Please draw the plate that holds a wire spool's axle at the top of a sloping steel tube, on a welding robot. Need: 150 a year.

Work from the axle's centre, with x down the tube. The tube is 50 square, of weldable steel, and its end is at x = 45; the plate is welded to its side. On the spool's side the axle stands on a 48 mm foot, held by an M12 screw from behind. On the tube's side a wire guide, a bar 24 wide and 8 thick, shares that M12 screw. It has a second hole for M6, 22 from the axle, at 153° counter-clockwise from x as seen from the spool. The guide must not swing round.

The load is 360 N down, with the spool's middle 56 mm out from the plate. There is nothing else nearby to limit the outline.

The plate has to pass a tilting load from a short axle into the side of a tube. The moment is 360 N × 0.062 m = 22 N m about the plate's middle. In 12 mm steel, 70 wide, that stays below 20 MPa, so the axle stands square under a full spool.

Twelve millimetres also give the guide's M6 a thread two diameters deep, tapped straight into the plate. With the M12 through the 13.5 mm hole, that second screw stops the guide from turning.

The plate is 160 × 70. It overlaps the tube by 80, and its width leaves a land of 10 along each side for a fillet weld. The end round the axle has 25 mm corners, so no sharp point stands out behind the spool; the others are 8. S355 is laser-cut, then drilled and tapped in a jig, and coated only after welding.

CAD program (FreeCAD, mm):

```python
"""Spool arm head. x runs from the spindle down the tube."""

import math
import FreeCAD as App
import Part
from FreeCAD import Vector


def ring(count, pcd, start=0, centre=(0, 0)):
    """Spots evenly spaced on a bolt circle."""
    turns = [math.radians(start + 360 * k / count) for k in range(count)]
    return [(centre[0] + pcd / 2 * math.cos(t), centre[1] + pcd / 2 * math.sin(t)) for t in turns]


CENTRE = (0, 0)
CLEAR = {3: 3.4, 4: 4.5, 5: 5.5, 6: 6.6, 8: 9, 10: 11, 12: 13.5, 14: 15.5, 25: 25.5, 30: 30.5}
STAND_T = 12
STAND_TUBE = (50, 4, 8)
STAND_SLOPE = 33
STAND_SHORT, STAND_LAP, STAND_LAND = 45, 80, 10  # the tube ends short of the spindle, under the head plate; the land takes the welds
GUIDE_AIM = 120
GUIDE_SCREW = 22


def upright_edges(shape, x):
    """The edges along z, halfway up the plate, at x."""
    return [e for e in shape.Edges
            if abs(e.CenterOfMass.x - x) < 1e-5 and abs(e.CenterOfMass.z - STAND_T / 2) < 1e-5]


# diameter and spots: drilled for M12, tapped M6
HEAD_HOLES = [(CLEAR[12], [CENTRE]), (6, ring(1, 2 * GUIDE_SCREW, GUIDE_AIM + STAND_SLOPE))]

half = STAND_TUBE[0] / 2 + STAND_LAND
head = Part.makeBox(half + STAND_SHORT + STAND_LAP, 2 * half, STAND_T, Vector(-half, -half, 0))
head = head.makeFillet(25, upright_edges(head, -half))
head = head.makeFillet(8, upright_edges(head, STAND_SHORT + STAND_LAP))

for d, spots in HEAD_HOLES:
    for x, y in spots:
        head = head.cut(Part.makeCylinder(d / 2, STAND_T + 2, Vector(x, y, -1)))

result = head
Part.show(result)
```
